The screw of a syringe pump pulls a bronze half nut along with up to 475 N at 0.39 N·m; it gets 6,400 motor steps a turn, each of which may move the nut 0.2 µm at most, and liquid pressure must not turn it back with the power off. Measured from the inner face of the bearing at its fixed end, a like bearing (both 8 mm bore, 5 mm wide) faces it at 176.3 mm, and a pulley of 8 mm bore follows from 185.9 to 201.9 mm with its set screw at 189.4 mm; the other way come the holder's web from 6.1 to 8.6 mm, with a 6.6 mm hole, a 6 mm thrust bearing against it from 8.6 to 13.1 mm, a 1.6 mm washer and an M6 lock nut up to 8 mm high. The half nut closes from the side under a 9 N spring, spills and 70% ethanol reach the screw, and 1,000 are made a year.

Steps of 0.2 µm allow a lead of 1.28 mm. I take 24 threads an inch on 9.525 mm: 1.058 / 6,400 = 0.165 µm. The lead angle is 2.2°, below the 5.7° friction angle at a coefficient of 0.1, so pressure cannot turn the screw.

A 60° thread would push the half nut open with 475 × tan 30° = 274 N. My left-hand buttress thread has a 3° load flank, which leaves 25 N. The spring takes 9 N of it, and the other 16 N falls to the friction of the nut's carrier, which the load presses against the pusher: 475 × 0.1 = 48 N. Flank friction acts round the turning screw and holds nothing sideways. A 45° ramp guides the nut in.

I turn it from 303 stainless, which cuts cleanly and stands the spills, and passivate it. The 7.98 mm driven journal and a 7.8 mm relief before the fixed bearing's shoulder let the thread tool run out.

The M6 end holds the screw in tension: 475 N / 20 mm² = 24 MPa. At the driven end 1 mm stays free for expansion. A milled flat takes the pulley's set screw.

CAD program (build123d, mm):

```python
"""Lead screw, along z with its driven end down; the fixed bearing's inner face is at z = SCREW_L = 175.3."""

from math import radians, tan
from build123d import *

BREAK = 0.6
DRIVE_L, END_L, HOLDER_L = 275, 33, 63.5
END_X, HOLDER_X = END_L - DRIVE_L / 2, DRIVE_L / 2 - HOLDER_L
SCREW_D = 9.525
LEAD = 25.4 / 24
THREAD_FLANK = 3
THREAD_DEPTH = 0.75
THREAD_ROOT = 0.6
THREAD_RAMP = 0.3
RAMP_FOOT = THREAD_ROOT / 2 + (THREAD_DEPTH - THREAD_RAMP) * tan(radians(THREAD_FLANK))
SHOULDER_L, RELIEF_D, RELIEF_L = 3, 7.8, 2.5
JOURNAL_D = 8
BEARING_LIP = 1.1
FREE_END, JOURNAL_PLAY, DRIVE_STUB, TAIL_STUB = 1, 0.02, 26.5, 5.5  # the driven end floats in its bearing
PILOT_D = 6
PILOT_L = 17.5
SCREW_X = END_X + BEARING_LIP + FREE_END
SCREW_L = HOLDER_X - BEARING_LIP - SCREW_X
FLAT, FLAT_L = 0.5, 18  # under the pulley's set screw
PUSHER_X = 10
TAB_X = -14.5
SCREW_TURNS = [(PUSHER_X + TAB_X - SCREW_X) % LEAD + k * LEAD for k in range(-2, int((SCREW_L - SHOULDER_L - RELIEF_L / 2) / LEAD))]
ON, UNDER = (Align.CENTER, Align.CENTER, Align.MIN), (Align.CENTER, Align.CENTER, Align.MAX)


def rounded(corners):
    """A polygon; a third number rounds that corner."""
    with BuildSketch() as shape:
        Polygon(*[c[:2] for c in corners], align=None)
        for x, y, r in (c for c in corners if len(c) == 3):
            fillet(shape.vertices().sort_by_distance((x, y, 0))[0], r)
    return shape.sketch


def turned(profile):
    """A round body from its (radius, z) corners."""
    with BuildPart() as body:
        with BuildSketch(Plane.XZ):
            add(rounded(profile))
        revolve(axis=Axis.Z)
    return body.part


def groove(section, lead, lefthand=False):
    """One turn of a thread's groove, from its (radius, z) corners."""
    with BuildPart() as turn:
        with BuildLine():
            Helix(lead, lead, section[0][0], lefthand=lefthand)
        with BuildSketch(Plane.XZ):
            Polygon(*section, align=None)
        sweep(is_frenet=True)
    return turn.part


def buttress(crest_d, side):
    """side is 1 for the screw's groove and -1 for the nut's."""
    half, knee, top = THREAD_ROOT / 2, THREAD_DEPTH - THREAD_RAMP, THREAD_DEPTH + 0.03
    form = [(0, -half), (top, -half - top * tan(radians(THREAD_FLANK))), (top, RAMP_FOOT + top - knee), (knee, RAMP_FOOT), (0, half)]
    return groove([(crest_d / 2 + side * (h - THREAD_DEPTH), side * z) for h, z in form], LEAD, lefthand=True)


def ring(outside, inside, height):
    return turned([(inside / 2, 0), (outside / 2, 0), (outside / 2, height), (inside / 2, height)])


turn = buttress(SCREW_D, 1)
with BuildPart() as screw:
    with Locations((0, 0, SCREW_L + TAIL_STUB)):
        Cylinder((JOURNAL_D - JOURNAL_PLAY) / 2, DRIVE_STUB + SCREW_L + TAIL_STUB, align=UNDER)
        Cylinder((PILOT_D - JOURNAL_PLAY) / 2, PILOT_L, align=ON)
    rims = screw.edges().sort_by(Axis.Z)
    chamfer([rims[0], rims[-1]], BREAK)
    Cylinder(SCREW_D / 2, SCREW_L, align=ON)
    with Locations((0, 0, SCREW_L - SHOULDER_L - RELIEF_L)):
        add(ring(2 * SCREW_D, RELIEF_D, RELIEF_L), mode=Mode.SUBTRACT)
    with Locations((JOURNAL_D - FLAT, 0, -DRIVE_STUB)):
        Box(JOURNAL_D, JOURNAL_D, FLAT_L, align=ON, mode=Mode.SUBTRACT)
    with Locations(*[(0, 0, z) for z in SCREW_TURNS]):
        add(turn, mode=Mode.SUBTRACT)

result = screw.part
```
